- Inside a toy robot's head, one piece has to keep the speaker in its seat and aim a lamp at the visor.
- Datum: the midpoint between two boss faces in the back of the helmet. The bosses are 17 to each side, 5.2 across, with pilot holes for 2.6 mm screws.
- Speaker: 5 g, centred behind the datum. Its magnet is 12 across, and the magnet's back lies 3 behind the plane of the boss faces. It is glued to the back of the helmet. It must not rattle or leave its seat.
- Lamp: 5 mm, with a flange 5.8 across and 1 high, and leads 2.5 apart, cropped to 4, that leave backward. It points forward on the datum's axis. The visor is about 27 ahead.
- 120,000 a year. The head is dry and indoors.

Speaker and lamp share an axis, so a single bar across the two bosses can serve both. It is 43 mm long, 9 mm wide and 1.3 mm thick, with 2.9 mm holes 34 mm apart. Moulded ABS suits it: the loads are small, and post and feet come in the same shot.

Two feet, 1.3 by 4 mm, reach 3 mm back and touch the magnet 4.6 mm each side of its middle. They don't squeeze it: the screws stop when the bar meets the bosses, and a tenth or two of tolerance can leave a gap. So the glue keeps the speaker from rattling, and the feet keep it in its seat if the glue lets go, with no clip to fit.

On the front stands a post 8.4 mm across, whose end is 3 mm from the bar's back. A recess of 6.1 mm, 1 mm deep, takes the lamp's flange and sets its direction. The hole behind it is 4.4 mm: wide enough for both leads, too small for the flange. The lamp must be glued there, as nothing else keeps it from falling out forward. Its leads, cropped to 4 mm, end 1 mm short of the magnet.

The part in FreeCAD (millimetres):

```python
"""Lamp bracket. Its origin is the brief's datum, and +z points forward.

SPEAKER_Y, SPEAKER_Z and BRACKET_Y are places in the whole robot, where y runs backward and z up.
"""

import math

import FreeCAD as App
import Part
from FreeCAD import Vector

WALL = 1.3
DRAFT = 0.6
PLAY = 0.15  # a side, round the lamp's flange
CLEAR_D = 2.9


def pair(*places):
    return [(side * a, b) for a, b in places for side in (1, -1)]


SPEAKER_Z = 197
SPEAKER_Y = 12
SPEAKER_HIGH = 5
BRACKET_SCREWS = pair((17, SPEAKER_Z))
BRACKET_Y, BRACKET_HALF, LAMP_POST = 4, 4.5, 3
LED_D, LED_FLANGE = 5, 5.8  # 5 mm lamp, T-1 3/4

span = BRACKET_SCREWS[0][0]
outline = Part.Wire([
    Part.LineSegment(Vector(-span, -BRACKET_HALF, 0), Vector(span, -BRACKET_HALF, 0)).toShape(),
    Part.Arc(
        Vector(span, -BRACKET_HALF, 0),
        Vector(span + BRACKET_HALF, 0, 0),
        Vector(span, BRACKET_HALF, 0),
    ).toShape(),
    Part.LineSegment(Vector(span, BRACKET_HALF, 0), Vector(-span, BRACKET_HALF, 0)).toShape(),
    Part.Arc(
        Vector(-span, BRACKET_HALF, 0),
        Vector(-span - BRACKET_HALF, 0, 0),
        Vector(-span, -BRACKET_HALF, 0),
    ).toShape(),
])
plate = Part.Face(outline).extrude(Vector(0, 0, WALL))

post_r = LED_FLANGE / 2 + 1.3
post = Part.makeCone(post_r, post_r - LAMP_POST * math.tan(math.radians(DRAFT)), LAMP_POST)

rib_end = BRACKET_Y + SPEAKER_HIGH - SPEAKER_Y
ribs = [
    Part.makeBox(WALL, 4, -rib_end, Vector(x - WALL / 2, -2, rib_end))
    for x in (4.6, -4.6)
]
bracket = plate.multiFuse([post] + ribs).removeSplitter()

holes = [Part.makeCylinder(CLEAR_D / 2, WALL + 2, Vector(x, 0, -1)) for x, _ in BRACKET_SCREWS]
holes.append(Part.makeCylinder(LED_D / 2 - 0.3, LAMP_POST + 2, Vector(0, 0, -1)))
holes.append(Part.makeCylinder(LED_FLANGE / 2 + PLAY, 2, Vector(0, 0, LAMP_POST - 1)))
for hole in holes:
    bracket = bracket.cut(hole)

result = bracket
Part.show(result)
```
